We need the cover of a micro servo: it closes the gear room, carries the upper output bearing and bolts the servo to the helicopter. Millimetres, z from the servo's base, x from its middle.

- Joint face z 19, outline 23×12. Locating lips on the part below follow a 10.54 wide slot shape with ends about x -5.65 and 5.645.
- Frame: 2 mm screws on 28×7, seat at z 19.9.
- Output, x -5.65: gear 10.35 diameter; bearing 5×8×2 from z 25.4, up to 195 N; a 5 mm shaft passes out.
- Gear pins 1.19 at x 0.845 and 0.79 at x 5.645, tops at z 26.4. Their gears end at z 25.2 and need 0.1 float.
- Four M1.4 screws on 20.8×9.8, heads 2×0.8, seated at z 26.1.
- The horn turns above z 28.

Yearly need: 5,000.

The bearing and both pin seats must line up with the gears, so they are cut from below in the same set-up as the gear room. The outside is milled from above, except for the ears' undersides. I use 6061-T6, because the 10.6 mm room leaves walls of 0.7 mm at the sides and 0.55 mm at the ends.

The bearing presses into a 7.99 mm seat. A shallow 7.2 mm relief above it keeps the shoulder off the inner ring. A 9.1 mm boss rises to z 27.8 to cover the bearing and leaves 0.55 mm round it.

The pin seats are blind and leave 0.45 mm of roof. A 0.1 mm high thrust boss round each keeps the gears off the roof.

The ears are 32 mm over all and 1.5 mm thick, with 2.5 mm holes. Recesses 0.8 mm deep sink the screw heads flush with the top.

CAD program (CadQuery, mm):

```python
"""Top case."""

import cadquery as cq


class Teeth:
    def __init__(self, module, count, shift, outside, angle, thinning, rounding=0.3):
        self.module, self.count, self.shift = module, count, shift
        self.outside, self.angle, self.thinning = outside, angle, thinning
        self.rounding = rounding  # height of the round root, in modules


class Pin:
    def __init__(self, x, d, z, length):
        self.x, self.d, self.z, self.length = x, d, z, length


class Bearing:
    def __init__(self, bore, outside, width, ring):
        self.bore, self.outside, self.width, self.ring = bore, outside, width, ring


LENGTH, WIDTH, CORNER_R = 23, 12, 1
UPPER_SEAM = 19
TOP_Z = 26.9
BOSS_Z = 27.8
EDGE, EAR_EDGE = 0.2, 0.1
LEAD_IN = 0.3
FINE_LEAD_IN = 0.15
BOSS_D, BOSS_HOLE = 9.1, 5.3
EAR_SPAN, EAR_Z, EAR_T, EAR_EDGE_START = 32, 19.9, 1.5, 0.4
MOUNT_X, MOUNT_Y, MOUNT_D, MOUNT_SLOT = 28, 7, 2.5, 2  # micro servo mounting pattern, 28 x 7
RECESS_R, RECESS_DEPTH = 1.2, 0.8
SCREW_X, SCREW_Y = 20.8, 9.8
SCREW_CLEAR = 1.5
CUT_PINION_THINNING, CUT_WHEEL_THINNING, MOULDED_THINNING = 0.006, 0.018, 0.018  # off each tooth, for backlash; 0.9 deg of lost motion at the spline, all fits counted
MOTOR_PINION, FIRST_WHEEL = Teeth(0.15, 8, 0.5, 1.6, 20, CUT_PINION_THINNING), Teeth(0.15, 49, -0.3, 7.56, 20, MOULDED_THINNING)  # 7 N at stall, 360 MPa
FIRST_PINION, SECOND_WHEEL = Teeth(0.15, 14, 0.4, 2.52, 20, MOULDED_THINNING), Teeth(0.15, 50, -0.4, 7.68, 20, MOULDED_THINNING)  # 23 N, 660 MPa
SECOND_PINION, THIRD_WHEEL = Teeth(0.3, 8, 0.5, 3.24, 20, CUT_PINION_THINNING), Teeth(0.3, 24, -0.5, 7.5, 20, CUT_WHEEL_THINNING)  # 68 N, 650 MPa
THIRD_PINION, OUTPUT_GEAR = Teeth(0.3, 10, 0.4, 3.8, 25, CUT_PINION_THINNING), Teeth(0.3, 33, -0.25, 10.35, 25, CUT_WHEEL_THINNING)  # 155 N, 610 MPa
STAGES = [(MOTOR_PINION, FIRST_WHEEL), (FIRST_PINION, SECOND_WHEEL), (SECOND_PINION, THIRD_WHEEL), (THIRD_PINION, OUTPUT_GEAR)]
CENTRES = [pinion.module * ((pinion.count + wheel.count) / 2 + pinion.shift + wheel.shift) for pinion, wheel in STAGES]
MOTOR_X = 5.15
MIDDLE_X = MOTOR_X - CENTRES[0]
SECOND_X = MIDDLE_X + CENTRES[1]
OUTPUT_X = MIDDLE_X - CENTRES[3]
PIN_PLAY = 0.01
SEAT_PLAY = 0.004
PRESS = 0.01
END_PLAY, WHEEL_GAP = 0.1, 0.15
MIDDLE_PIN, SECOND_PIN = Pin(MIDDLE_X, 1.2, 17.9, 8.5), Pin(SECOND_X, 0.8, 20.4, 6)
PINS = [MIDDLE_PIN, SECOND_PIN]
PIN_FLOAT = 0.05
PIN_ROOF = SECOND_PIN.z + SECOND_PIN.length + PIN_FLOAT
FIRST_FACE, SECOND_FACE, THIRD_FACE, OUTPUT_FACE = 0.5, 0.8, 1.65, 2.7
THRUST_D, THRUST_H = 2.4, 0.1  # bosses that keep the wheels off deck and roof
FIRST_GEAR_Z = UPPER_SEAM + THRUST_H
SECOND_GEAR_Z = FIRST_GEAR_Z + FIRST_FACE + WHEEL_GAP
OUTPUT_GEAR_Z = SECOND_GEAR_Z + SECOND_FACE + WHEEL_GAP  # the third pinion starts here too
THIRD_GEAR_Z = OUTPUT_GEAR_Z + OUTPUT_FACE + WHEEL_GAP
GEAR_TOP = THIRD_GEAR_Z + THIRD_FACE
PIN_BOSS_Z = GEAR_TOP + END_PLAY
ROOF_Z = PIN_BOSS_Z + THRUST_H  # of the gear room; the upper bearing starts here
GEAR_ROOM_W = 10.6
UPPER_BEARING = Bearing(5, 8, 2, 0.4)
RELIEF_D, RELIEF_DEPTH = 7.2, 0.05
SEAT_TOP = ROOF_Z + UPPER_BEARING.width
UPPER_SEAT = UPPER_BEARING.outside - PRESS


def level(z, x=0):
    return cq.Workplane("XY", origin=(x, 0, z))


def seat_d(pin):
    return pin.d - PIN_PLAY + SEAT_PLAY


# The four screw recesses, open toward the corners
recesses = (
    level(TOP_Z - RECESS_DEPTH)
    .rarray(SCREW_X + 2 * RECESS_R, SCREW_Y + 2 * RECESS_R, 2, 2)
    .rect(4 * RECESS_R, 4 * RECESS_R)
    .extrude(RECESS_DEPTH)
    .edges("|Z")
    .fillet(RECESS_R)
)

case = (
    level(UPPER_SEAM)
    .rect(LENGTH, WIDTH)
    .extrude(TOP_Z - UPPER_SEAM)
    .edges("|Z")
    .fillet(CORNER_R)
    .cut(recesses)
    .faces(">Z")
    .edges()
    .chamfer(EDGE)
)

boss = level(TOP_Z, OUTPUT_X).circle(BOSS_D / 2).extrude(BOSS_Z - TOP_Z).faces(">Z").edges().chamfer(EDGE)
case = case.union(boss)

mount_slots = (
    level(EAR_Z)
    .rarray(EAR_SPAN, 1, 2, 1)
    .slot2D(EAR_SPAN - MOUNT_X + MOUNT_SLOT, MOUNT_SLOT)
    .extrude(EAR_T)
)
ears = (
    level(EAR_Z)
    .rect(EAR_SPAN, WIDTH)
    .extrude(EAR_T)
    .edges("|Z")
    .fillet(CORNER_R)
    .cut(mount_slots)
    .faces(">Z")
    .edges()
    .chamfer(EAR_EDGE)  # the ears' broken edges
    .union(level(EAR_Z).rect(LENGTH + 2 * EAR_EDGE_START, WIDTH).extrude(EAR_T))
)
ears = (
    ears.copyWorkplane(level(EAR_Z + EAR_T))
    .rarray(MOUNT_X, MOUNT_Y, 2, 2)
    .cskHole(MOUNT_D, MOUNT_D + 2 * EAR_EDGE, 90)
)
case = case.union(ears)

# Gear room, with a thrust boss round each pin seat
gear_room = (
    level(UPPER_SEAM, (OUTPUT_X + SECOND_X) / 2)
    .slot2D(SECOND_X - OUTPUT_X + GEAR_ROOM_W, GEAR_ROOM_W)
    .extrude(ROOF_Z - UPPER_SEAM)
)
case = case.cut(gear_room)
mouth = case.faces("<Z").val().innerWires()[0]
case = case.newObject(mouth.Edges()).chamfer(LEAD_IN)

for pin in PINS:
    case = case.union(level(PIN_BOSS_Z, pin.x).circle(THRUST_D / 2).extrude(THRUST_H))
    from_below = cq.Plane(origin=(pin.x, 0, PIN_BOSS_Z), xDir=(1, 0, 0), normal=(0, 0, -1))
    case = (
        case.copyWorkplane(cq.Workplane(from_below))
        .pushPoints([(0, 0)])
        .cskHole(seat_d(pin), seat_d(pin) + 2 * FINE_LEAD_IN, 90, depth=PIN_ROOF - PIN_BOSS_Z)
    )

# Bearing seat; the bearing stays in the cover, whose shoulder meets the outer ring only
bearing_seat = (
    cq.Workplane("XZ", origin=(OUTPUT_X, 0, 0))
    .polyline(
        [
            (0, ROOF_Z),
            (UPPER_SEAT / 2 + LEAD_IN, ROOF_Z),
            (UPPER_SEAT / 2, ROOF_Z + LEAD_IN),
            (UPPER_SEAT / 2, SEAT_TOP),
            (RELIEF_D / 2, SEAT_TOP),
            (RELIEF_D / 2, SEAT_TOP + RELIEF_DEPTH),
            (BOSS_HOLE / 2, SEAT_TOP + RELIEF_DEPTH),
            (BOSS_HOLE / 2, BOSS_Z),
            (0, BOSS_Z),
        ]
    )
    .close()
    .revolve(360, (0, 0, 0), (0, 1, 0))
)
case = case.cut(bearing_seat)

screw_holes = (
    level(UPPER_SEAM)
    .rarray(SCREW_X, SCREW_Y, 2, 2)
    .circle(SCREW_CLEAR / 2)
    .extrude(TOP_Z - UPPER_SEAM)
)
result = case.cut(screw_holes)
```
